- Lid of a mobile robot's base, under a bolted-on cabinet. Datum: the middle; y forward, mm.
- Rests on four posts of 25.4 at (±145, ±228), clamped by M10 screws. Cabinet floor lies on top.
- Top 300 above the floor, post tops 293.65.
- Covers end just below it: 561 x 781 there, corners about R59; recessed 10 over the middle 190 of the ends and 6 over the middle 376 of the sides, flanks 19 long.
- Rubber bumpers on the covers' corners stand round its edge up to 300: 560.5 x 780.5 inside at the top.
- Cable openings 66 x 94 at (±135, 158).
- Key access from above: (±261, ±225), (±261, ±140), (±140, ±372), (±70, 364), (±24.5, 340), (±69.5, 340), (196, −306), (230, −306), (196, −348), and the last three turned half round.
- Room for M4 rivet nuts from above: (±217.5, 0), (±217.5, −180), (−44.5 and −15.5, 109 and 211), (23 and 67, 99 and 221).
- Two fitters lift it. 100 a year.

The cabinet's load goes down at the four screws, each straight over a post, so the plate is squeezed there and hardly bent elsewhere. It can therefore be light. In 6.35 mm aluminium 5052 it weighs about 7 kg; steel of that thickness would weigh about 20.

Everything on it is an outline or a through hole, so laser cutting finishes the shape in one operation and powder coat follows. The thickness is what lies between post tops and base top.

The outline follows the covers and their recesses, about 0.5 mm inside them and 0.3 mm inside the bumpers, at 560 x 780 mm. The M10 screws get 11 mm holes. All 36 smaller holes are 10 mm: 24 pass a key to the screws below, and 12 take the bodies of the rivet nuts, so that the cabinet floor lies flat.

CAD program (OpenSCAD, mm):

```openscad
// Top plate. Its underside is z = 0, which lies 293.65 above the floor.

$fn = 96;

HALF_WIDE = 283;
HALF_LONG = 393;
CORNER_R = 62;
COVER_WALL = 3;
SKIRT_HALF = 188;
END_RECESS = 10;
END_RECESS_HALF = 95;
SIDE_RECESS = 6;
RECESS_FLANK = 19;
THICK_PLATE = 6.35;
SHEET = 1.9;
FIXING_X = 145;
FIXING_Y = 228;
HATCH_X = 135;
HATCH_Y = 158;
HATCH = [66, 94, 8];
KEY_WAY = 10;
RIVET_NUT_HEAD = 1;
SCANNER_X = 226;
SCANNER_Y = 336;
CAMERA_X = 47;
CAMERA_Y = 364;
TUBE = 38.1;
POST_X = HALF_WIDE - SHEET - RIVET_NUT_HEAD - TUBE / 2;
CLEAR_M10 = 11;
eps = 0.01;

function corners(x, y) = [for (a = [-1, 1], b = [-1, 1]) [a * x, b * y]];
function pair(x, y = 0) = [for (a = [-1, 1]) [a * x, y]];

// A case on a foot plate: width, length and its place in the robot.
ARM_CONTROLLER = [451, 168, [0, -90]];
SAFETY_RELAY = [45, 90, [-30, 160]];
ROUTER = [60, 110, [45, 160]];

function screws(unit) = [for (q = corners(unit[0] / 2 - 8, unit[1] / 2 + 6)) unit[2] + q];

SCANNER_THREADS = [[-30, 30], [4, 30], [-30, -12]];
CAMERAS = pair(CAMERA_X, CAMERA_Y);
CAMERA_THREADS = pair(22.5, -24);
CORNER_TABS = [[POST_X, -225], [140, -372]];
END_TABS = [[-70, -364], [70, -364]];
SIDE_TABS = [[POST_X, -140], [POST_X, 140]];

// Where a tier of covers is fixed to the chassis, from the points of one cover of each kind.
// The rear end's cover sits on the battery's hatch instead.
function all_round(corner, end, side) = concat(
    [for (p = corner, q = corners(p.x, p.y)) q],
    [for (p = end) -p],
    [for (p = side, s = [-1, 1]) s * p]
);

UPPER_COVER_SCREWS = all_round(CORNER_TABS, END_TABS, SIDE_TABS);
SENSOR_HANGERS = concat(
    [for (turn = [1, -1], p = SCANNER_THREADS) turn * ([SCANNER_X, -SCANNER_Y] + p)],
    [for (u = CAMERAS, p = CAMERA_THREADS) u + p]
);
KEY_WAYS = concat(UPPER_COVER_SCREWS, SENSOR_HANGERS);  // a key reaches these screws from the cabinet, through sills, floor and top plate

CABINET_FLOOR_HOLES = [for (u = [ARM_CONTROLLER, SAFETY_RELAY, ROUTER], p = screws(u)) p];

module discs(d, at) {
    for (p = at) translate(p) circle(d = d);
}

module rounded_rectangle(wide, long, r) {
    offset(r = r) square([wide - 2 * r, long - 2 * r], center = true);
}

// The upper tier's plan: a rounded rectangle with a shallow recess in the middle of each side.
module upper_outline(inset) {
    x = HALF_WIDE - inset;
    y = HALF_LONG - inset;
    lean = inset / 4;
    a = END_RECESS_HALF + lean;
    b = SKIRT_HALF + lean;
    difference() {
        rounded_rectangle(2 * x, 2 * y, CORNER_R - inset, $fn = 240);
        for (turn = [0, 180]) rotate(turn) {
            polygon([
                [a + RECESS_FLANK, y], [a + RECESS_FLANK, y + eps],
                [-a - RECESS_FLANK, y + eps], [-a - RECESS_FLANK, y],
                [-a, y - END_RECESS], [a, y - END_RECESS]
            ]);
            polygon([
                [x, -b - RECESS_FLANK], [x + eps, -b - RECESS_FLANK],
                [x + eps, b + RECESS_FLANK], [x, b + RECESS_FLANK],
                [x - SIDE_RECESS, b], [x - SIDE_RECESS, -b]
            ]);
        }
    }
}

module plate() {
    linear_extrude(THICK_PLATE) difference() {
        upper_outline(COVER_WALL);
        discs(CLEAR_M10, corners(FIXING_X, FIXING_Y));
        discs(KEY_WAY, concat(CABINET_FLOOR_HOLES, KEY_WAYS));  // for the cabinet's rivet nuts and for a key
        for (p = pair(HATCH_X, HATCH_Y))
            translate(p) rounded_rectangle(HATCH[0], HATCH[1], HATCH[2]);
    }
}

plate();
```
